- Keeps the outer rings of two ball bearings apart in a robot's wrist.
- Bearings: 28 mm outside, 7 mm wide, in one bore of 27.985 mm, with 12 mm between their facing sides.
- The far bearing rests on a shoulder; the near one has no stop but this part.
- Inside, a 19 mm sleeve of the same 12 mm length turns with the shaft, as do the inner rings, 19.2 mm across.
- Thrust from a mitre gear, up to 46 N, pushes the near bearing towards the far one.
- Volume: 400 a year.

Length is what counts here. At 12 mm it matches the turning sleeve, so clamping the inner rings does not force the balls sideways against the outer ones. Steel C45 keeps that length under load and expands like the bearings, and a plain ring is quickly turned from tube.

The outside is 27.9 mm, loose enough to slide into the bore without disturbing the bearings' press fit. The bore is 24 mm. That leaves 2.5 mm to the turning sleeve all round and a wall of nearly 2 mm to bear on the outer rings. Edges are broken by 0.3 mm, so that they do not score the bore on the way in. That leaves a face of about 110 mm², on which 46 N is only 0.4 MPa.

The model, in build123d:

```python
"""Bearing spacer."""

import math
from build123d import *

LEAD_IN = 0.5
BEARING_6902 = (15, 19.2, 28, 7)
CROSS_BEARINGS = (22, 41)


def polygon(*corners):
    """A face through (x, y) corners; (x, y, r) is rounded."""
    spots, bends = [Vector(*c[:2]) for c in corners], []
    for k, (corner, here) in enumerate(zip(corners, spots)):
        if len(corner) == 2:
            bends.append((here,))
            continue
        back, on = (spots[k - 1] - here).normalized(), (spots[(k + 1) % len(spots)] - here).normalized()
        half, r = math.acos(back.dot(on)) / 2, corner[2]
        leg = r / math.tan(half)
        bends.append((here + back * leg, here + (back + on).normalized() * (r / math.sin(half) - r), here + on * leg))
    return joined(bends)


def joined(bends):
    edges = []
    for bend, following in zip(bends, [*bends[1:], bends[0]]):
        if len(bend) == 3:
            edges.append(Edge.make_three_point_arc(*bend))
        if (following[0] - bend[-1]).length > 1e-6:
            edges.append(Edge.make_line(bend[-1], following[0]))
    face = Face(Wire(edges))
    return face if face.normal_at().Z > 0 else -face


def turn(profile, at=Plane.XY, mode=Mode.ADD):
    """Revolves (radius, height) corners about the normal of a plane."""
    revolve(at.location * (Plane.XZ * polygon(*profile)), Axis(at.origin, at.z_dir), mode=mode)


def drill(*sets):
    tools = []
    for holes in sets:
        r, depth = holes.d / 2, holes.depth
        mouth = [(holes.sink[0] / 2, 0), (holes.sink[0] / 2, -holes.sink[1]), (r, -holes.sink[1])] if holes.sink else [(r, 0)]
        mouth = [(holes.cone / 2, 0), (r, r - holes.cone / 2)] if holes.cone else mouth
        step = [(holes.drill / 2, -depth), (holes.drill / 2, -holes.drilled)] if holes.kind in ("tapped", "reamed") else []
        tip = -depth if holes.kind in ("clear", "tapped through") else -holes.drilled - holes.point
        tool = Solid.revolve(Plane.XZ * polygon((0, 0), *mouth, (r, -depth), *step, (0, tip)), 360, Axis.Z)
        tools += [tool.moved(s) for s in holes.at]
    add(tools, mode=Mode.SUBTRACT)


def stepped(*steps, edge=LEAD_IN, inside=False):
    """A profile through (diameter, from, to) steps, with its edges broken."""
    points, way = [], -1 if inside else 1
    for k, (d, low, high) in enumerate(steps):
        r = d / 2
        if k == 0 or way * (d - steps[k - 1][0]) > 2 * edge:
            points += [(r - way * edge, low), (r, low + edge)]
        else:
            points.append((r, low))
        if k == len(steps) - 1 or way * (d - steps[k + 1][0]) > 2 * edge:
            points += [(r, high - edge), (r - way * edge, high)]
        else:
            points.append((r, high))
    return points


def round_body(outside, inside=None):
    turn([*outside, *(inside or [(0, outside[0][1]), (0, outside[-1][1])])[::-1]])


SPACER_LENGTH = CROSS_BEARINGS[1] - CROSS_BEARINGS[0] - BEARING_6902[3]
BEARING_SPACER = (stepped((BEARING_6902[2] - 0.1, 0, SPACER_LENGTH), edge=0.3), stepped((24, 0, SPACER_LENGTH), edge=0.3, inside=True))


def turned(form, *drilled):
    with BuildPart() as piece:
        round_body(*form)
        for holes in drilled:
            drill(holes)
    return piece.part


result = turned(BEARING_SPACER)
```
